- Upright wall in the top of a clean bench. It parts the electrics in front from the blowers' suction chamber behind.
- Datum: centre line and deck surface; right is positive.
- It fills the space between side walls 1,797.6 mm apart, and from the deck to the roof 707.6 mm above. Deck and roof have 25 mm flanges along the side walls.
- In front it carries a 300 × 130 mm circuit board, on M3 posts at 327, 470 and 613 mm, 366.8 mm up, and at 327, 398, 483, 564 and 613 mm, 250.8 mm up.
- A pressure sensor sits at 150 mm, 168.8 mm up, with M3 screws 26 mm either side. Its 4.8 mm tube passes to the rear.
- Cables pass in 20 mm grommets at 760 mm, 238.8 mm up, and at 345 and 380 mm, 68.8 mm up.
- Light loads, dry room air. 400 a year.

The wall has to close a large opening and give the electrics a flat face.

- **Sheet:** DC01, 1.2 mm thick, laser-cut and folded, then welded in and powder-coated with the cabinet.
- **Flanges:** 25 mm on all four edges. They stiffen the thin sheet and give laps for spot welds to deck, roof and side walls. All point to the rear, so the front stays clear for the board and its cables.
- **Corners:** the side flanges stop 25 mm short at top and bottom. That leaves 1.2 mm to the flanges of deck and roof. The top and bottom flanges are 1,791.2 mm long, to end before the bends there.
- **Board and sensor:** ten 4.2 mm holes take pressed-in M3 posts and nuts, since 1.2 mm sheet is too thin for a useful thread.
- **Openings:** a 7 mm hole leaves the sensor tube 1.1 mm all round. Three 20 mm holes take grommets, so that no cable rubs on a cut edge.

CAD program (CadQuery, mm):

```python
"""Bulkhead.

The origin is the middle of the wall's front face: x points right, y down and z to the rear.
"""

import cadquery as cq

WIDTH, HEIGHT = 1800, 2040
T = 1.2
LIP = 25
BEND_R = 2                                 # inside radius of the bends
BEND = BEND_R + T
DECK_Z = 1330
OUTER_X = WIDTH / 2
RELAY_X = 470
RELAY_Z = 1640
RELAY_BOARD_HOLES = [(x, 58) for x in (-143, 0, 143)] + [(x, -58) for x in (-143, -72, 13, 94, 143)]
TERMINAL_X = {"fan 1": -120, "fan 2": -95}
SENSOR_X = 150
SENSOR_Z = 1500
CLINCH_HOLE = {3: 4.2}
GROMMET_HOLE = 20
SENSOR_HOLES = [(-26, 0), (26, 0)]
FEED_X, FEED_Z, FAN_LEAD_Z = 760, 1570, 1400
DROP_X = {load: RELAY_X + x for load, x in TERMINAL_X.items()}
GROMMETS = [(FEED_X, FEED_Z), (DROP_X["fan 1"] - 5, FAN_LEAD_Z), (DROP_X["fan 2"] + 5, FAN_LEAD_Z)]

# The front of the wall, laid out in x from the centre line and height above the floor;
# the deck surface is at DECK_Z + T = 1331.2
FRONT = cq.Plane(origin=(0, (DECK_Z + HEIGHT) / 2, 0), xDir=(1, 0, 0), normal=(0, 0, -1))


def channel(width, length):
    """Sheet along y with a flange folded up at either side."""
    outer = (
        cq.Workplane("XY")
        .box(width, length, LIP, centered=(True, True, False))
        .edges("|Y and <Z")
        .fillet(BEND)
    )
    inner = (
        cq.Workplane("XY", origin=(0, 0, T))
        .box(width - 2 * T, length, LIP, centered=(True, True, False))
        .edges("|Y and <Z")
        .fillet(BEND_R)
    )
    return outer.cut(inner)


def partition(height, short=LIP):
    """An upright wall, flanged all round; its side flanges end short of the top and bottom."""
    x, y = OUTER_X - T, height / 2
    ends = channel(2 * y, 2 * (x - BEND)).rotate((0, 0, 0), (0, 0, 1), 90)
    sides = channel(2 * x, 2 * y - LIP - short).translate((0, (LIP - short) / 2, 0))
    return ends.union(sides)


def holes(points, diameter):
    return cq.Workplane(FRONT).pushPoints(points).circle(diameter / 2).extrude(2 * T, both=True)


standoffs = [(RELAY_X + x, RELAY_Z + z) for x, z in RELAY_BOARD_HOLES]
sensor_screws = [(SENSOR_X + x, SENSOR_Z + z) for x, z in SENSOR_HOLES]

wall = (
    partition(HEIGHT - DECK_Z - 2 * T)
    .cut(holes(standoffs, CLINCH_HOLE[3]))
    .cut(holes([(SENSOR_X, SENSOR_Z)], 7))
    .cut(holes(sensor_screws, CLINCH_HOLE[3]))
    .cut(holes(GROMMETS, GROMMET_HOLE))
)

result = wall
```
